- Pivot for a hydraulic cylinder's end on an underwater crawler; a swinging hose guide uses the same joint. Five per machine, 200 a year.
- Datum: the outer face of the first of two welded lugs. Each lug is 8 mm thick with a reamed 20 mm hole; they stand 32 mm apart, so the second one's outer face is at 48 mm.
- Between them sits an eye 30 mm wide with a 20 mm bore.
- Load: up to 20 kN across the pin when the cylinder stalls.
- Slow swinging through some 45 degrees.
- Silty water to 30 m. The joint must come apart on site with ordinary spanners, and the lugs must not be pulled together.

Silty water would wear any coating off a moving pin, so it is turned from stainless 304. The shank is 19.94 mm, which slides into the reamed holes by hand.

Bending decides the strength. Half the load, 10 kN, acts 12.5 mm from the middle of a lug, giving 125 N·m and 161 MPa. The yield strength of 304 is around 205 MPa, so the margin at stall is only about 1.3. Shear is low, at 32 MPa.

The shank is 49 mm long, 1 mm more than the width over the lugs, and steps down to an M12 thread. The nut draws its washer against that shoulder instead of squeezing the lugs. A 48 mm shank would leave nothing for the welding: lugs that come out 0.5 mm too wide would be pulled together by 0.5 mm before the washer seats. With 49 mm such lugs keep 0.5 mm of end play, and lugs of the right width have 1 mm. A short groove is cut in the thread 2 mm beyond the shoulder.

At the other end a 30 mm head, 6 mm thick, has two milled flats 22 mm apart, so one spanner holds the pin while another turns the nut.

The model, in FreeCAD:

```python
"""Cylinder pin. The first lug's outer face is z = 0, under the head; the shank runs down from it, so the second lug's outer face is at z = -48. The shank ends 1 mm beyond that."""

import FreeCAD as App
import Part
from FreeCAD import Vector

PITCH = {3: 0.5, 4: 0.7, 5: 0.8, 6: 1, 8: 1.25, 10: 1.5, 12: 1.75, 16: 2}  # ISO 261 coarse threads
LUG_T = 8
PIVOT_PIN = 25
RAM_PIN = 20
RAM_FORK = 32
WELD_ROOM = 1  # the welded lugs may come out this much too wide


def turned(*points):
    """Half a section about z, from corners (diameter, z); a third number chamfers that corner."""
    spots = [Vector(p[0] / 2, 0, p[1]) for p in points]
    edge = []
    for k, p in enumerate(points):
        neighbours = (spots[k - 1], spots[(k + 1) % len(spots)])
        edge += [spots[k] + (n - spots[k]).normalize() * p[2] for n in neighbours] if len(p) > 2 else [spots[k]]
    return Part.Face(Part.makePolygon(edge + [edge[0]]))


def block(xs, ys, zs):
    """A box between limits."""
    return Part.makeBox(xs[1] - xs[0], ys[1] - ys[0], zs[1] - zs[0], Vector(xs[0], ys[0], zs[0]))


RAM_GRIP = RAM_FORK + 2 * LUG_T
PIN_THREAD = {PIVOT_PIN: (16, 26), RAM_PIN: (12, 20)}
d = RAM_PIN
grip = RAM_GRIP + WELD_ROOM  # the washer seats on the shoulder, clear of the lugs

thread, length = PIN_THREAD[d]
shank, core, collar, relief = d - 0.06, thread - 1.3 * PITCH[thread], -grip - 2, 3
section = turned((0, 6), (d + 10, 6, 1), (d + 10, 0), (shank, 0), (shank, -grip, 1), (thread, -grip), (thread, collar), (core, collar), (core, collar - relief), (thread, collar - relief),
                 (thread, -grip - length, 1.2), (0, -grip - length))
part = section.revolve(Vector(0, 0, 0), Vector(0, 0, 1), 360)
part = part.cut(block((-d, d), (d / 2 + 1, d), (0, 6)))
part = part.cut(block((-d, d), (-d, -d / 2 - 1), (0, 6)))

result = part.removeSplitter()
Part.show(result)
```
